A filter box of about 4 kg hinges at its front edge over a litter bin. Design the fixed half of the hinge; two per machine, 400 a year.

Take the hinge axis as datum, y rearward, z up. The floor plate's top is at z -82. It is 6 mm thick, ends at y -13 and may be cut to suit you. The bin's collar starts at y +28; ahead, keep within y -38. The box's front wall is a flat face at y +32 when shut, from z -22 to +32.

The pin is a shoulder screw: 8 mm shoulder, 6 mm long, then M6 thread with a lock nut. The box's own 4 mm lug turns on the shoulder. Opened by 105 degrees, the box must stay up by itself while the bin is lifted out. Dusty and damp.

Staying up by itself is the point of this piece. At 105° the box has passed vertical, so its own weight holds it open if something stops it there. The bracket's upper edge does that. It is cut at the angle that the box's front wall takes at 105°, and a 12 mm length of that wall lies flat on it. No stay or catch is needed. The box's lug must be welded to that wall on its far side only: it stands 2 mm at most from the bracket, and a bead between them would land on this edge and hold the wall off it.

It is one flat plate, laser-cut from 4 mm mild steel. The pin hole is 6.2 mm, so only the M6 thread passes. The nut draws the shoulder against the plate, and the box's lug stays free to turn.

The foot is 32 mm wide and has a 16 mm tab, 5 mm deep, that drops into a slot in the floor plate. The tab places the bracket for welding without a jig and ends 1 mm short of the plate's underside. It is coated with the frame, with the pin hole plugged: 0.1 mm of coat all round would leave 6.0 mm, and no room for the M6 thread.

CAD program (build123d, mm):

```python
"""Lid bracket. The open filter box leans on its upper edge, past centre.

Drawn flat, with the hinge axis at the origin: x here is the brief's y (rearward), and y is its z (up).
FLOOR_Z, FILTER_Y and LID_AXIS are in the machine's own coordinates.
"""

import math
from build123d import *

CUT = Mode.SUBTRACT


def sin(angle):
    return math.sin(math.radians(angle))


def cos(angle):
    return math.cos(math.radians(angle))


FLOOR_Z = 330
FLOOR_T = 6
FLOOR_TOP = FLOOR_Z + FLOOR_T
LUG_T = 4
LUG_REACH = 32
TAB_W = 16
BIN_COLLAR = 50
FILTER = (300, 195)
FILTER_Y = -402.5
LID_AXIS = (FILTER_Y - FILTER[1] / 2 - LUG_REACH, FLOOR_TOP + BIN_COLLAR + LUG_REACH)
LID_OPEN = 105
CLEAR = {3: 3.4, 4: 4.5, 5: 5.5, 6: 6.6, 8: 9, 10: 10.5}


def rounded(width, height, radius, centre=(0, 0)):
    with BuildSketch() as sketch:
        with Locations(centre):
            RectangleRounded(width, height, radius) if radius else Rectangle(width, height)
    return sketch.sketch


def swung(point, about, angle):
    u, v = point[0] - about[0], point[1] - about[1]
    return about[0] + u * cos(angle) - v * sin(angle), about[1] + u * sin(angle) + v * cos(angle)


horn, foot = [swung((LUG_REACH, v), (0, 0), LID_OPEN) for v in (4, 16)], FLOOR_TOP - LID_AXIS[1]
with BuildPart() as bracket:
    with BuildSketch():
        Polygon((-12, foot), (20, foot), (12, 10), *horn, (-12, -LUG_REACH), align=None)
        add(rounded(TAB_W, 2 * FLOOR_T - 2, 0, (TAB_W / 4, foot)))
        Circle(CLEAR[6] / 2 - 0.2, mode=CUT)
    extrude(amount=LUG_T / 2, both=True)

result = bracket.part
```
